This rod joins a crank to a lever of equal length in a welding robot's arm and so sets the slope of the forearm. Its two pins are parallel and 600 mm apart. Each carries a sealed ball bearing, 20x47x14, centred on the rod's middle plane. From that plane, a collar on each pin begins at 16.5 mm on one side, and the other side is free to 17 mm. Seen along the pins, neighbouring castings leave a radius of 32 mm round each pin and 24 mm on each side of the line between them. The force reaches 13 kN, push or pull, at the end of travel, and the rod swings through 135° against the crank. Spatter and dust reach it. Make 1,000 a year.

A long strut that is pushed as hard as it is pulled must first not buckle. I cast it in A356 as an I-section, 26 mm deep and tapering from 40 to 34 mm wide, with pockets that leave a 14 mm web. Its weaker second moment is about 30,000 mm⁴, so π²EI/L² gives some 57 kN against 13.

The eyes are the tighter place. Round the 47 mm seat about 7 mm of wall remains, within the 32 mm radius allowed. The two sides add up to some 480 mm², or 27 MPa.

Each seat is open on one side and ends at a shoulder with a 40 mm hole, so the bearing goes in from one face. The eyes are 30 mm wide and clear the collars by 1.5 mm. Both seats are bored in one set-up, which keeps them parallel and the 600 mm true, and they are slightly tight because aluminium grows more than the ring.

The model, in CadQuery:

```python
"""Link rod."""

from math import asin, cos, sin
import cadquery as cq

LOWER_ARM = 600
GRIP = 0.006
ROD_IN = -15
ROD_OUT = 15
ROD_SEAT = -7
ROD_EYES = [(0, 0), (0, LOWER_ARM)]


def outline(plane, low, high):
    """The band drawn tight round two circles, each (level, radius), on the plane's y axis."""
    (v1, r1), (v2, r2) = low, high
    lean = asin((r1 - r2) / (v2 - v1))
    x1, y1 = r1 * cos(lean), v1 + r1 * sin(lean)
    x2, y2 = r2 * cos(lean), v2 + r2 * sin(lean)
    return (
        cq.Workplane(plane)
        .moveTo(-x1, y1)
        .threePointArc((0, v1 - r1), (x1, y1))
        .lineTo(x2, y2)
        .threePointArc((0, v2 + r2), (-x2, y2))
        .close()
    )


def link_rod_casting():
    arm = (
        outline(cq.Plane.named("XZ"), (0, 20), (LOWER_ARM, 17))
        .extrude(13, taper=4)
        .faces("<Y").edges().fillet(5)
    )
    bosses = cq.Workplane("XZ").pushPoints(ROD_EYES).circle(31).extrude(ROD_OUT, taper=3)
    pocket = (
        outline(cq.Plane((0, -14, 0), (-1, 0, 0), (0, 1, 0)), (50, 9), (LOWER_ARM - 50, 7))
        .extrude(7, taper=20)
        .faces(">Y").edges().fillet(2)
    )
    half = arm.union(bosses).cut(pocket)
    return half.mirror("XZ", union=True)


inner_side = cq.Workplane("XZ", origin=(0, ROD_IN, 0))

result = (
    link_rod_casting()
    # bearing seats and shoulders
    .copyWorkplane(inner_side)
    .pushPoints(ROD_EYES)
    .cboreHole(40, 47 - 3 * GRIP, ROD_SEAT + 14 - ROD_IN)
    # tooling holes
    .copyWorkplane(inner_side)
    .pushPoints([(0, 56), (0, LOWER_ARM - 56)])
    .hole(5, 24)
)
```
